Design the removable cover of the mower's electrics housing; it must shed rain and hose water. Datum: front face of the bulkhead, top edge of the side plates, centre plane. The side plates are 4 mm thick and 594 mm apart inside. Their top edges run level to a corner at x 83, rounded to 30 mm radius, and fall straight towards x 190, z −90. Foam strips 10 × 3 mm lie on these edges and seal when squeezed to 2 mm. The bulkhead reaches z 0. The rear wall's outer face is at x 163 and its top at z −70. M5 threads wait in the bulkhead at y 0, z −17 and in the rear wall at y ±200, z −83. Frame tubes end 4 mm ahead of the bulkhead. A radio aerial with an M12 barrel stands on the slope at x 131, y 140. Loads are only hands and weather. Yearly need: 400.

One bent sheet can cover the top and slope without a seam for water to enter. I take 2 mm DC01, which bends well, laser cut and powder coated.

The roof is 602 mm wide, so it covers both side plates to their outer faces. It runs 2 mm above their edges, the squeezed height of the foam. Over the shoulder it is rolled to a 32 mm inner radius, which keeps that gap constant round the plates' 30 mm corner.

Front and rear lips drop about 28 mm, outside the bulkhead and the rear wall with 0.5 mm play. They are cut to 592 mm, so they pass between the side plates with 1 mm a side. The front lip's outer face is 2.5 mm ahead of the bulkhead, clear of the frame tubes. Three 6.6 mm holes give the M5 screws room for the frame's welding scatter. A 12.5 mm hole takes the aerial.

The 602 mm width runs on round both bends and narrows to 592 mm only 0.5 mm above the plates' edges. Cut to 592 mm beside the bends too, the roof would leave a gap about 4 mm long and 2 mm high over the side plate at each corner, and hose water would get in.

Under the bends a 0.5 mm slit remains, which only the foam can close. I ask the designer of the foam strips to run them from lip to lip, x −0.5 to x 163.5, flush with the plates' outer faces, so that 6 mm of their width lies inside the plates. At the front this part seals on the bulkhead. The rear wall's top is 3 to 4 mm lower than the plates' edges, which would leave a hole 1 mm wide beside each end of the rear lip. So I also ask for a 6 mm length of the same tape, stuck crosswise under each strip's rear end, against the plate's inner face. The two layers are 6 mm thick, and the wall's top is 4.1 to 5.4 mm from the roof, so it squeezes them.

CAD program (FreeCAD, mm):

```python
"""Rear lid, drawn in the mower's coordinates: the brief's datum lies at x 305, y 0, z 520; x runs to the rear, z up."""

import FreeCAD as App
import Part
from FreeCAD import Vector
from math import atan, cos, degrees, tan

SIDES = (-1, 1)
CLEAR = {3: 3.4, 4: 4.5, 5: 5.5, 6: 6.6, 8: 9, 10: 11}
SIDE_PLAY = 1
SHEET = 2
STOUT = 4
WALL_Y = 297
BODY_Y = WALL_Y + STOUT
TAIL_X = 495
TOP_Z = 520
SHOULDER_X = 388
SHOULDER_R = 30
TAIL_Z = (283, 430)
ROOF_SLOPE = atan((TOP_Z - TAIL_Z[1]) / (TAIL_X - SHOULDER_X))
BULKHEAD_X = 305
REAR_X = 468
INSIDE_X = BULKHEAD_X + SHEET
LID_LIP = 28
LID_PLAY = 0.5
LID_GAP = 2
LID_FRONT_SCREW, LID_REAR_SCREWS = (0, 503), [(s * 200, 437) for s in SIDES]
ANTENNA, ANTENNA_D = (436, 140), 12


def roof(rise, front, rear):
    """The line that runs `rise` above the side plates' top edges, over their shoulder, from x = front to x = rear."""
    knee = SHOULDER_X + rise * tan(ROOF_SLOPE / 2)
    return [(front, TOP_Z + rise), (knee, TOP_Z + rise), (rear, TOP_Z + rise - (rear - knee) * tan(ROOF_SLOPE))]


def fold(points, thickness, radii):
    """The section of a bent sheet, from its middle line; one inner radius for each bend, all bending clockwise."""
    points = [xyz(p, 0) for p in points]
    runs = [(b - a).normalize() for a, b in zip(points, points[1:])]
    normals = [Vector(-u.z, 0, u.x) for u in runs]
    edges, starts, ends = [], [], []
    for off in (-thickness / 2, thickness / 2):
        last = points[0] + normals[0] * off
        starts.append(last)
        for i, r in enumerate(radii):
            corner, u, v = points[i + 1], runs[i], runs[i + 1]
            middle = r + thickness / 2
            half = u.getAngle(v) / 2
            inward = (v - u).normalize()
            centre = corner + inward * (middle / cos(half))
            a = corner - u * (middle * tan(half)) + normals[i] * off
            b = corner + v * (middle * tan(half)) + normals[i + 1] * off
            edges.append(Part.LineSegment(last, a).toShape())
            edges.append(Part.Arc(a, centre - inward * (middle + off), b).toShape())
            last = b
        end = points[-1] + normals[-1] * off
        edges.append(Part.LineSegment(last, end).toShape())
        ends.append(end)
    edges.append(Part.LineSegment(*starts).toShape())
    edges.append(Part.LineSegment(*ends).toShape())
    return Part.Face(Part.Wire(Part.sortEdges(edges)[0]))


EAVES = (INSIDE_X + 1, REAR_X - 3)


def on_roof(x, y):
    """On the lid's sloping outer face, pointing away from it."""
    return App.Placement(xyz(roof(LID_GAP + SHEET, INSIDE_X, x)[-1], y), App.Rotation(Vector(0, 1, 0), degrees(ROOF_SLOPE)))


def xyz(spot, y):
    return Vector(spot[0], y, spot[1])


rise, shoulder = LID_GAP + SHEET / 2, SHOULDER_R + LID_GAP
front, rear = BULKHEAD_X - LID_PLAY - SHEET / 2, REAR_X + LID_PLAY + SHEET / 2
line = roof(rise, front, rear)

# the roof lies over the side plates; the lips go between them, over bulkhead and rear wall
section = fold([(front, line[0][1] - LID_LIP), *line, (rear, line[-1][1] - LID_LIP)], SHEET, (SHEET, shoulder, SHEET))
part = section.translated(Vector(0, -BODY_Y, 0)).extrude(Vector(0, 2 * BODY_Y, 0))

cuts = []
size = 2 * LID_LIP
for y in (s * (WALL_Y - SIDE_PLAY + LID_LIP) for s in SIDES):  # the full width runs round both bends, to LID_PLAY above the plates' edges
    cuts.append(Part.makeBox(size, size, size, Vector(EAVES[0] - size, y - LID_LIP, TOP_Z + LID_PLAY - size)))
    notch = Part.makeBox(size, size, size, Vector(0, -LID_LIP, LID_PLAY - LID_GAP - SHEET - size))
    cuts.append(notch.transformed(on_roof(EAVES[1], y).toMatrix()))

for x, spots in ((front, [LID_FRONT_SCREW]), (rear, LID_REAR_SCREWS)):
    for y, z in spots:
        cuts.append(Part.makeCylinder(CLEAR[6] / 2, 2 * SHEET, Vector(x - SHEET, y, z), Vector(1, 0, 0)))

antenna_hole = Part.makeCylinder(ANTENNA_D / 2 + 0.25, 3 * SHEET, Vector(0, 0, -1.5 * SHEET))
cuts.append(antenna_hole.transformed(on_roof(*ANTENNA).toMatrix()))

for cutter in cuts:
    part = part.cut(cutter)

result = part.removeSplitter()
Part.show(result)
```
